- Job: the foot that holds a 7 kg gas canister upright on a machine floor. 3,000 a year.
- Datum: the canister's axis and the floor.
- Canister: its steel underside is a dome of 146 mm outside radius, lowest point 1.5 mm above the floor. Its side is 152.4 mm across. The foot stays on it for good, and the dome may not be pierced.
- Floor: four M8 bolts, evenly spaced on a 172.5 mm circle, the first 33° clockwise (from above) of the upper port. Older floors have M6 bolts on circles from 170 to 175 mm.
- The fitter must be able to turn the canister 4° either way.
- Room: a 215 mm circle on the floor.
- Indoors, 5 to 40 °C; painted together with the canister.

The foot must reach from a dome to bolts outside the canister, so one dished sheet does both. It is S355, 2 mm thick: a laser-cut disc, pressed, then pierced so that the slots aren't pulled out of shape.

The middle is dished at 18° and touches the dome on a circle of about 90 mm. An 87 mm opening ends just inside that circle, so a fillet weld can be laid from below without piercing the dome. From the crest a 40° cone runs down to a flat rim, 195 mm across. Inside bends of 4 mm or more, at least two thicknesses, suit the press.

Four slots, 25 mm long and 9 mm wide, lie along the bolt circle. The width takes M8 on 172.5 mm and M6 from 170 to 175 mm. An M8 bolt has about 5° either way, and an M6 on 170 mm just over 4°.

CAD program (CadQuery, mm):

```python
"""Base."""

import cadquery as cq
from math import cos, radians, sin, tan

CROWN_R = 146
APEX_Z = 1.5  # the lower dome clears the floor
BASE_D = 195
BASE_T = 2
BASE_CONE_D = 153
BASE_CONE_ANGLE = 40
BASE_BEND_R = 6
CRADLE_ANGLE = 18  # the dished middle touches the dome where it has this slope
CRADLE_R = CROWN_R * sin(radians(CRADLE_ANGLE))
CRADLE_Z = APEX_Z + CROWN_R * (1 - cos(radians(CRADLE_ANGLE)))
BASE_HOLE_D = 87  # opening for the weld from below
SLOTS = 4
SLOT_PCD = 172.5
SLOT_L = 25
SLOT_W = 9  # takes M8 bolts, or M6 on circles from 170 to 175
SLOT_START = -33


def base_form(d):
    """The base d across, with its middle opening but no slots: flat rim, cone, crest and dished middle."""
    cone, dish = tan(radians(BASE_CONE_ANGLE)), tan(radians(CRADLE_ANGLE))
    # sheet thickness measured upright
    cone_t = BASE_T / cos(radians(BASE_CONE_ANGLE))
    dish_t = BASE_T / cos(radians(CRADLE_ANGLE))
    dish_r = CRADLE_R - (CRADLE_Z - dish_t) / dish
    crest_r = (cone * BASE_CONE_D / 2 + dish * dish_r) / (cone + dish)
    top_crest_r = crest_r + (cone_t - dish_t) / (cone + dish)
    hole_r = BASE_HOLE_D / 2

    crest = (crest_r, (crest_r - dish_r) * dish)
    bend = (BASE_CONE_D / 2, 0)
    top_bend = (BASE_CONE_D / 2 + (cone_t - BASE_T) / cone, BASE_T)
    top_crest = (top_crest_r, (top_crest_r - dish_r) * dish + dish_t)
    points = [
        (hole_r, (hole_r - dish_r) * dish),
        crest,
        bend,
        (d / 2, 0),
        (d / 2, BASE_T),
        top_bend,
        top_crest,
        (hole_r, (hole_r - dish_r) * dish + dish_t),
    ]
    profile = cq.Sketch().polygon(points + points[:1])
    for corner, radius in [
        (crest, BASE_BEND_R),
        (top_crest, BASE_BEND_R + BASE_T),
        (bend, BASE_BEND_R),
        (top_bend, BASE_BEND_R - BASE_T),
    ]:
        profile = (
            profile.reset()
            .vertices(cq.selectors.NearestToPointSelector((*corner, 0)))
            .fillet(radius)
        )
    return (
        cq.Workplane("XZ")
        .placeSketch(profile.reset())
        .revolve(360, (0, 0, 0), (0, 1, 0))
    )


slots = (
    cq.Workplane("XY")
    .polarArray(SLOT_PCD / 2, SLOT_START, 360, SLOTS)
    .slot2D(SLOT_L, SLOT_W, 90)
    .extrude(CRADLE_Z)
)

result = base_form(BASE_D).cut(slots)
```
